A proximity switch has to know when a sliding head is nearly down. Design the target it sees.

The target sits on the top edge of the head's vertical plate, which is 14 mm thick there. Measure from the plate's front face. Two M5 threads in the top edge are 24 mm apart and 7 mm back. The switch is inductive, 8 mm in diameter, senses up to 1.5 mm, and its face is 44.8 mm back. It must close when the plate's top edge comes level with its axis. The head then moves down another 4 mm, and the switch must stay closed.

With the head up, the target stands in a pocket 60 mm wide that reaches 22 mm above the plate's edge and ends 46 mm back. Switch and pocket are both centred between the two threads. It carries no load but its own weight. Ten a year.

An inductive switch wants solid steel close to its face, so I mill the lug from C45 flat bar.

It reaches 44 mm back, which leaves 0.8 mm of air to the switch, about half its range, and 2 mm to the pocket's rear wall. The lug is 12 mm thick. At the bottom of the stroke it spans from 4 mm below the switch's axis to 8 mm above it, so the whole 8 mm face is still covered.

The width is 44 mm, which clears the pocket by 8 mm on each side. Two M5 screws sit in counterbores 5.5 mm deep, so their heads stay under the top face. The corners have a 4 mm radius and the edges are broken.

The model, in build123d:

```python
"""Stop lug."""

from collections import namedtuple
from build123d import *

RAM_T = 12
RAM_LAND = 2
LUG_W, LUG_L, LUG_T, LUG_SCREW_PITCH = 44, 44, 12, 24  # the proximity switch's target; it touches nothing but the plate
EDGE = 0.5
CLEAR = {3: 3.4, 4: 4.5, 5: 5.5, 6: 6.6, 8: 9, 10: 11}
RECESS = {3: 6.5, 4: 8, 5: 10, 6: 11, 8: 14}
POINT = 0.3  # a drill's point, in diameters
DOWN = (0, 0, -1)
Holes = namedtuple("Holes", "kind at way d depth through pitch recess sink", defaults=(True, 0, None, 0))


def bolted(at, way, m, depth, recess=0, countersunk=False):
    """Clearance holes for screws of size m, plain, counterbored or countersunk to ISO 10642."""
    return Holes("drill", at, way, CLEAR[m], depth, recess=(RECESS[m], recess) if recess else None, sink=2.24 * m if countersunk else 0)


def core_d(holes):
    """The stock drill that goes before a tap or a reamer."""
    return round((holes.d - (holes.pitch or 0.2)) * 10 + 0.01) / 10


def drill_depth(holes):
    """How deep the full diameter of that drill goes."""
    return holes.depth + (0 if holes.through else {"tap": 3 * holes.pitch, "ream": 1}.get(holes.kind, 0))


def pair(a):
    return (-a / 2, a / 2)


def sink(*sets):
    """Cuts sets of holes into the part that is being built."""
    for h in sets:
        r = h.d / 2
        if h.recess:
            side = [(h.recess[0] / 2, 0), (h.recess[0] / 2, h.recess[1]), (r, h.recess[1])]
        else:
            side = [(h.sink / 2, 0), (r, h.sink / 2 - r)] if h.sink else [(r, 0)]
        side.append((r, h.depth))
        if h.through or h.kind == "seat":
            side.append((0, h.depth))
        elif h.kind == "drill":
            side.append((0, h.depth + POINT * h.d))
        else:
            core, deep = core_d(h), drill_depth(h)
            side += [(core / 2, h.depth), (core / 2, deep), (0, deep + POINT * core)]
        tool = Solid.revolve(Face(Wire.make_polygon([(x, 0, z) for x, z in [(0, 0), *side]])), 360, Axis.Z)
        with Locations(*[Plane(p, z_dir=h.way) for p in h.at]):
            add(tool, mode=Mode.SUBTRACT)


def outline(corners, plane=Plane.XY):
    """A sketch through corners (x, y) or (x, y, radius)."""
    with BuildSketch(plane) as sketch:
        Polygon(*[c[:2] for c in corners], align=None)
        for x, y, r in [c for c in corners if len(c) > 2 and c[2]]:
            fillet(sketch.vertices().sort_by_distance((x, y, 0))[0], r)
    return sketch.sketch


def rectangle(x0, x1, y0, y1, r=0):
    return [(x0, y0, r), (x1, y0, r), (x1, y1, r), (x0, y1, r)]


def prism(corners, start, end, plane=Plane.XY, mode=Mode.ADD):
    """Extrudes an outline along the plane's normal."""
    extrude(outline(corners, plane.offset(start)), end - start, dir=plane.z_dir, mode=mode)


def break_edges(part, axis, size=EDGE):
    """Chamfers the rims of the two outer faces across the axis."""
    faces = part.faces().filter_by(axis).sort_by(axis)
    chamfer([*faces[0].outer_wire().edges(), *faces[-1].outer_wire().edges()], size)


LUG_SCREW_Y = (RAM_T + RAM_LAND) / 2
LUG_OUTLINE = rectangle(*pair(LUG_W), 0, LUG_L, 4)
LUG_HOLES = bolted([(x, LUG_SCREW_Y, LUG_T) for x in pair(LUG_SCREW_PITCH)], DOWN, 5, LUG_T, recess=5.5)

with BuildPart() as part:
    prism(LUG_OUTLINE, 0, LUG_T)
    break_edges(part, Axis.Z)
    sink(LUG_HOLES)

result = part.part
```
